This is the plate at the end of a robot's wrist to which every tool is bolted. It also clamps a clear light ring. Datum: the wrist's end face, z outward.

- Tool side: ISO 9409-1-50-4-M6. That is four M6 threads on a 50 mm circle, a 6 mm dowel hole on the same circle, a recess of 31.5 mm and a boss of 63 mm.
- Wrist side: a central bore of 40 mm, and six M5 x 16 screws from inside on a 66 mm circle, which reach 9 mm past the face. A 4 mm pin on that circle, midway between two screws, sets the turn.
- The light ring, 113 mm inside and 121 mm outside, makes a stack 9 mm thick with its two gaskets. It must be squeezed evenly and keep water out (IP65).
- A ring-shaped circuit board with an 80 mm bore lies on the wrist's face.
- Moments of up to 200 N m. Tools are changed often.
- The tool face may lie up to 25 mm out.
- 400 a year.

Threads that are used often, in a light part at the end of an arm, call for 7075. The six M5 screws share 200 N m at 2 x 200 / (6 x 0.033) = 2 kN for the worst one. The M6 threads are 11 mm deep.

A neck of 78 mm stands on the wrist's face and passes the board's 80 mm bore. It is 9 mm high to the clamping face, the same as the light ring's stack, so metal meets metal and the gaskets are squeezed to a set amount. A step of 112.6 mm centres the light ring, and a disc of 119 mm, 7 mm thick, presses on it.

The boss stands 6 mm beyond the disc, which puts the tool face at 22 mm. The recess is also 6 mm deep. On the wrist side a 39.94 mm pilot, 3 mm high, centres the flange.

All threads and pin holes are blind, so no water passes. The part is turned from bar at both ends, drilled and anodised against wear.

The part in CadQuery (millimetres):

```python
"""Tool flange. The wrist's end face lies at z = -59 and outward is -z, so the tool face is at z = -81."""

import cadquery as cq

PLAY = 0.06  # pilots and spigots, off the shaft
LEAD_IN = 0.5
PITCH = {2.5: 0.45, 3: 0.5, 4: 0.7, 5: 0.8, 6: 1, 8: 1.25, 10: 1.5, 12: 1.75, 16: 1.5, 20: 1.5}
CLOCKING_PIN_D = 4
PIN_SEAT = 3  # of a clocking pin's length lies in its blind hole

END_LENGTH = 59
END_PILOT = 40
END_PCD = 66
END_COUNT = 6
END_SCREW = 5
END_PIN_AT = 90

LIGHT_BORE = 113
LIGHT_HEIGHT = 9

# ISO 9409-1-50-4-M6
FLANGE_D = 119
FLANGE_THICKNESS = 7
FLANGE_NECK = 78
FLANGE_FACE = -81
FLANGE_BOSS = 63
FLANGE_RECESS = (31.5, 6)
FLANGE_PCD = 50
FLANGE_THREAD = 6
FLANGE_PIN_D = 6
FLANGE_CHAMFER = 2.5


def tap_drill(thread):
    return round(thread - PITCH[thread], 2)


def run_out(thread):
    """Drilled depth past a blind thread."""
    return 2 * PITCH[thread]


def tapped_holes(thread, pcd, count, z, depth, start=0):
    """A circle of blind threads that start at z and run `depth` along the axis, downward if it is negative."""
    drilled = depth + run_out(thread) if depth > 0 else depth - run_out(thread)
    places = cq.Workplane("XY", origin=(0, 0, z)).polarArray(pcd / 2, start, 360, count)
    threads = places.circle(thread / 2).extrude(depth)
    drills = (
        cq.Workplane("XY", origin=(0, 0, z))
        .polarArray(pcd / 2, start, 360, count)
        .circle(tap_drill(thread) / 2)
        .extrude(drilled)
    )
    return threads.union(drills)


z_end = -END_LENGTH
z_top = z_end - LIGHT_HEIGHT
z_back = z_top - FLANGE_THICKNESS
z_recess = FLANGE_FACE + FLANGE_RECESS[1]
z_step = z_top + 2.5
z_pilot = z_end + 3

r_recess = FLANGE_RECESS[0] / 2
r_boss = FLANGE_BOSS / 2
r_flange = FLANGE_D / 2
r_step = (LIGHT_BORE - 0.4) / 2
r_neck = FLANGE_NECK / 2
r_pilot = (END_PILOT - PLAY) / 2

# Corners (radius, z) of the turned profile
profile = [
    (0, z_recess),
    (r_recess, z_recess),
    (r_recess, FLANGE_FACE + LEAD_IN),
    (r_recess + LEAD_IN, FLANGE_FACE),
    (r_boss - LEAD_IN, FLANGE_FACE),
    (r_boss, FLANGE_FACE + LEAD_IN),
    (r_boss, z_back),
    (r_flange - FLANGE_CHAMFER, z_back),
    (r_flange, z_back + FLANGE_CHAMFER),
    (r_flange, z_top),
    (r_step, z_top),
    (r_step, z_step - LEAD_IN),
    (r_step - LEAD_IN, z_step),
    (r_neck, z_step),
    (r_neck, z_end - LEAD_IN),
    (r_neck - LEAD_IN, z_end),
    (r_pilot, z_end),
    (r_pilot, z_pilot - LEAD_IN),
    (r_pilot - LEAD_IN, z_pilot),
    (0, z_pilot),
]

tool_pin_hole = (
    cq.Workplane("XY", origin=(0, 0, FLANGE_FACE))
    .moveTo(FLANGE_PCD / 2, 0)
    .circle(FLANGE_PIN_D / 2)
    .extrude(8)
)
clocking_hole = (
    cq.Workplane("XY", origin=(0, 0, z_end))
    .polarArray(END_PCD / 2, END_PIN_AT, 360, 1)
    .circle(CLOCKING_PIN_D / 2)
    .extrude(-PIN_SEAT)
)

flange = (
    cq.Workplane("XZ")
    .polyline(profile)
    .close()
    .revolve(360, (0, 0, 0), (0, 1, 0))
    .cut(tapped_holes(FLANGE_THREAD, FLANGE_PCD, 4, FLANGE_FACE, 11, start=45))
    .cut(tool_pin_hole)
    .cut(tapped_holes(END_SCREW, END_PCD, END_COUNT, z_end, -11.5))
    .cut(clocking_hole)
)

result = flange
```
